- Skin of the hinged door in front of a switchgear's cable room.
- Datum, in mm: x from the panel's middle, y from the face of the door posts (forward is negative), z from the floor.
- A foam seal on the frame, 6 wide and 3 thick, has its outer edge at x ±384.5, z 9.5 and 615.5. The shut door squeezes it by a third.
- Two hinges turn about x -386, y -31, by 120°. Their leaves lie on y -25, each with an M4 screw and a 4.3 peg at x -370, 17 above and below z 100 and 520.
- Two locks of 22 sit at x 363, z 100 and 520.
- An arc inside can raise 1 bar. Ribs, 5 thick, at z 175, 310 and 445 take this to the posts; 2 mm caps close top and bottom.
- The door above starts at z 632. Its middle is 610 wide and 20 proud, with 45° flanks, and this one lines up with it.
- An earth braid, 4 thick, comes from the hinge post to the inside of the skin at x -285, z 140.
- Indoors, damp; 400 a year.

Ribs and posts bear the blast, so the skin can be 2 mm DC01, a soft sheet that folds and welds well. It is laser cut, brushed along its cut edges to a radius of 0.3 mm (they are drawn square) so that the powder holds there, bent six times, and powder coated once everything is welded in, so that the welds are covered too.

- **Edges:** the door is 768 x 605 mm. Its sides turn back 23 mm, to y -2, where they press 1 mm into the 3 mm seal.
- **Raised middle:** it lines up with the door above. Its four upright folds stiffen the skin over its height, and the ribs do so across.
- **Side lands:** about 54 mm stay flat beside the raised part, room for the hinge leaves and the locks.
- **Holes:** 4.5 mm for hinge screws and pegs, 22.5 mm for the locks.
- **Earth:** an M6 x 16 weld stud inside, at x -285, z 140, takes the braid with a washer and a nut. Without it the skin would have nothing to fasten the braid to, and hinges screwed onto powder are no sure earth. Powder would insulate the stud too, so it is masked with its seat when the door is coated. The bare steel is greased against the damp once the braid is on.

In an arc the skin will bulge. The widest bay, 165 mm between top rib and cap, bends with 0.1 × 165² / (2 × 2²) = 340 MPa, beyond this steel's yield. I accept that for a single event; an arc test has to show that it stays shut.

CAD program (build123d, mm):

```python
"""Cable door."""

import math
from functools import cache
from build123d import *

SIDES = (-1, 1)
CUT = Mode.SUBTRACT
SHEET = 2
DOOR_HALF = 384
DOOR_Y = -25
DOOR_GAP = 2
CROWN_HALF = 305
CROWN_RISE = 20
CROWN_Y = DOOR_Y - CROWN_RISE
DOOR_Z = {"lower": (10, 615), "middle": (632, 1840), "upper": (1860, 2240)}
HINGE_Z = {"lower": (100, 520), "middle": (722, 1235, 1748), "upper": (1920, 2180)}
LOCK_Z = {door: (z[0], z[-1]) for door, z in HINGE_Z.items()}
HINGE_SCREW_Z = 17
DOOR_LEAF_X = -370
LOCK_X, DEVICE_HOLE = 363, 22.5
BRAID_DOOR_X, BRAID_RISE = -285, 130  # the earth braid's end, so far above the door's lower edge
BRAID_STUD_D, BRAID_STUD_L = 6, 16


def prism(sketch, z0, z1, plane=Plane.XY, mode=Mode.ADD):
    """A sketch extruded from z0 to z1 along the plane's normal."""
    extrude(plane.offset(z0) * sketch, amount=z1 - z0, dir=plane.z_dir, mode=mode)


def circles(d, points=((0, 0),)):
    with BuildSketch() as sketch:
        with Locations(*points):
            Circle(d / 2)
    return sketch.sketch


def outline(*corners):
    """A polygon of (u, v), or (u, v, radius) where the corner is round."""
    with BuildSketch() as sketch:
        with BuildLine():
            Polyline(*[c[:2] for c in corners], close=True)
        make_face()
        for u, v, radius in (c for c in corners if any(c[2:])):
            fillet(sketch.vertices().sort_by_distance((u, v, 0))[0], radius)
    return sketch.sketch


def folded(line, t, r=None):
    """The section of a sheet t thick, bent along this centre line with the inside radius r."""
    r, points = r or t, [Vector(*p) for p in line]
    ways = [(b - a).normalized() for a, b in zip(points, points[1:])]
    faces = {1: [], -1: []}
    for point, before, after in zip(points, ways[:1] + ways, ways + ways[-1:]):
        mitre = Vector(-before.Y - after.Y, before.X + after.X) * (t / 2 / (1 + before.dot(after)))
        bend = before.cross(after).Z
        for side, corners in faces.items():
            corner = point + mitre * side
            corners.append((corner.X, corner.Y, r if bend * side > 0 else r + t) if abs(bend) > 1e-9 else (corner.X, corner.Y))
    return outline(*faces[-1], *faces[1][::-1])


def door_line(inset):
    """The door's section seen from above, so far inside its outer face."""
    slant = inset * math.tan(math.radians(22.5))
    right = [(CROWN_HALF - slant, CROWN_Y + inset), (CROWN_HALF + CROWN_RISE - slant, DOOR_Y + inset), (DOOR_HALF - inset, DOOR_Y + inset), (DOOR_HALF - inset, -DOOR_GAP)]
    return [(-x, y) for x, y in right[::-1]] + right


def door(level, *openings):
    """A door with a raised middle, its lower edge on z = 0. The openings are sketches at their height above the floor."""
    z0, z1 = DOOR_Z[level]
    hinge_holes = circles(4.5, [(DOOR_LEAF_X, z + s * HINGE_SCREW_Z) for z in HINGE_Z[level] for s in SIDES])
    lock_holes = circles(DEVICE_HOLE, [(LOCK_X, z) for z in LOCK_Z[level]])
    with BuildPart() as skin:
        prism(folded(door_line(SHEET / 2), SHEET), 0, z1 - z0)
        for sketch in (hinge_holes, lock_holes, *openings):
            prism(sketch, 0, -CROWN_Y, Plane.XZ.shift_origin((0, 0, -z0)), CUT)
    return skin.part


@cache
def make_cable_door():
    """With the weld stud for its earth braid; stud and seat are masked when the door is coated."""
    inside = -CROWN_Y - SHEET
    with BuildPart() as skin:
        add(door("lower"))
        prism(circles(BRAID_STUD_D, [(BRAID_DOOR_X, BRAID_RISE)]), inside - BRAID_STUD_L, inside, Plane.XZ)
    return skin.part


result = make_cable_door()
```
